Two of these link the hinge shaft of an animatronic lower jaw to the bent tube that forms the jawbone, one on each side, 40 a year. The shaft is 14 mm in diameter; the tube is 16 mm in diameter, its inner side lies 70 from the middle of the jaw, and it runs straight and radially there from 35 to 97 from the shaft's axis. Between 30 and 70 from the middle the shaft is free. A 150 N hand on the chin, 482 ahead of the axis, loads each side with 36 Nm once the jaw rests on its stop.

The arm mainly has to carry a bending moment in its own plane, so a flat plate on edge is the stiff and simple answer. It is laser-cut from 6 mm S235, and welded to both neighbours.

The shaft passes through a 14.2 mm hole in a round hub of 14 mm radius. The arm tapers to a 12 mm radius at a point 80 mm out, so it ends 92 mm from the axis. The tube lies flat on its outer face over 57 mm of length. There the arm is at least 24 wide until its rounded tip, which leaves about 4 mm on each side of the 16 mm tube for a fillet weld.

Across the hub's hole the section modulus is 6 × (28³ − 14.2³) / 12 / 14 = 682 mm³. The 36 Nm gives 53 MPa, less than a quarter of yield. There is no hole at the tip, as nothing is bolted there.

The part in CadQuery (millimetres):

```python
"""Jaw arm."""

from math import acos, cos, sin
import cadquery as cq

WELD_PLAY = 0.2
JAW_SHAFT = 12
SHOULDER = 2
JAW_ARM = (80, 6)


def tapered(hub, length, tip):
    """The outline round two circles, the hub at the origin and the tip along x."""
    lean_in = acos((hub - tip) / length)
    c, s = cos(lean_in), sin(lean_in)
    return (
        cq.Workplane("XY")
        .moveTo(hub * c, -hub * s)
        .lineTo(length + tip * c, -tip * s)
        .threePointArc((length + tip, 0), (length + tip * c, tip * s))
        .lineTo(hub * c, hub * s)
        .threePointArc((-hub, 0), (hub * c, -hub * s))
        .close()
    )


def lever(bore, hub, length, tip, pin, thickness):
    """A flat arm along x, with a hole in its hub, and one at its tip unless pin is 0."""
    outline = tapered(hub, length, tip).moveTo(0, 0).circle(bore / 2)
    if pin:
        outline = outline.moveTo(length, 0).circle(pin / 2)
    return outline.extrude(thickness)


shaft = JAW_SHAFT + SHOULDER

result = lever(shaft + WELD_PLAY, shaft / 2 + 7, JAW_ARM[0], 12, 0, JAW_ARM[1])
```
